This post closes the front left corner of a feed trough, above the front ledge. A loading flap shuts against its outer face.

Measure x from the trough's centre line and v up the post's face from the ledge's top.
- The face leans back 11.5°.
- The side wall's outer face runs from x 630 at v 0 to x 865 at v 786. It goes straight up to v 873, in to x 846 at v 915, and up to v 990. The post must cover the wall's front edge.
- The flap's edge runs from x 547 at v 12 to x 704 at v 497, and needs at least 25 mm of post behind it.
- A latch turns on an M10 bolt at x 695, v 357. Its M6 stop screw sits at x 660, v 338.
- Feed pushes the flap outward, and the latch pulls with about 600 N.
- Damp barn air; 25 a year.

The post has to back the flap, cover the wall's edge and hold a latch, all in one plane. A flat plate does that, so it is laser-cut from 10 mm S355 and needs no bend.

The outer edge follows the wall and stands 12 mm proud of its slope, which leaves a ledge for the weld. The corners are rounded where the wall folds. The inner edge runs nearly parallel to the wall. The post is 131 mm wide at the foot and laps the flap by 33 to 41 mm, so feed has no straight way out. Above the flap that width is no longer needed, and the post ends 42 mm wide at the top.

The latch bolt gets an 11 mm clearance hole, so a nut behind the plate takes the 600 N. The small stop screw has a thread in the plate itself, where 10 mm is ample for M6.

The model, in CadQuery:

```python
"""Left post."""

import math
import cadquery as cq


def sin(a): return math.sin(math.radians(a))


def cos(a): return math.cos(math.radians(a))


def tan(a): return math.tan(math.radians(a))


def asin(v): return math.degrees(math.asin(v))


CLEAR = {3: 3.4, 4: 4.5, 5: 5.5, 6: 6.6, 8: 9, 10: 11, 12: 13.5, 14: 15.5, 16: 17.5, 20: 22}  # ISO 273
AUGER_X, AUGER_Z = 280, 795
SHELL_R = 266  # from an auger's axis to the outside of floor and wall
LEAN = 17
POST_LEAN = 11.5
POST_T = 10
KNEE_Z = 1800
SHOULDER_Z = 1885
RIM_Z = 2000
LEDGE_Z = 1030
OVERHANG = 12  # of the post's outer edge beyond the side wall
POST_TOP, POST_W = (814, 856), 131


def wall_x(z):
    """Outer face of the leaning wall at height z."""
    return AUGER_X + SHELL_R / cos(LEAN) + (z - AUGER_Z) * tan(LEAN)


BOARD_Z = 1930
LATCH_X = 695
LATCH_V = 357
LATCH_W = 28
LATCH_STOP_R = 40
LATCH_STOP_ANGLE = asin((LATCH_W / 2 + 5) / LATCH_STOP_R)
LATCH_STOP = (LATCH_X - LATCH_STOP_R * cos(LATCH_STOP_ANGLE), LATCH_V - LATCH_STOP_R * sin(LATCH_STOP_ANGLE))


def end_x(z):
    return wall_x(z) + OVERHANG


def post_v(z):
    return (z - LEDGE_Z) / cos(POST_LEAN)


END_RIM = [(end_x(KNEE_Z), KNEE_Z, 150), (end_x(KNEE_Z), SHOULDER_Z + 3, 80), (POST_TOP[1], BOARD_Z + 2, 40), (POST_TOP[1], RIM_Z)]

edge = [(end_x(LEDGE_Z), LEDGE_Z), *END_RIM, (POST_TOP[0], RIM_Z), (end_x(LEDGE_Z) - POST_W, LEDGE_Z)]
points = [(x, max(post_v(z), POST_T * tan(POST_LEAN))) for x, z, *r in edge]

part = cq.Workplane("XY").polyline(points).close().extrude(-POST_T)
for x, z, radius in END_RIM[:3]:
    corner = cq.selectors.NearestToPointSelector((x, post_v(z), -POST_T / 2))
    part = part.edges(corner).fillet(radius)

result = (
    part.faces(">Z").workplane(origin=(0, 0, 0))
    .pushPoints([(LATCH_X, LATCH_V)]).hole(CLEAR[10])
    .pushPoints([LATCH_STOP]).hole(6)
)
```
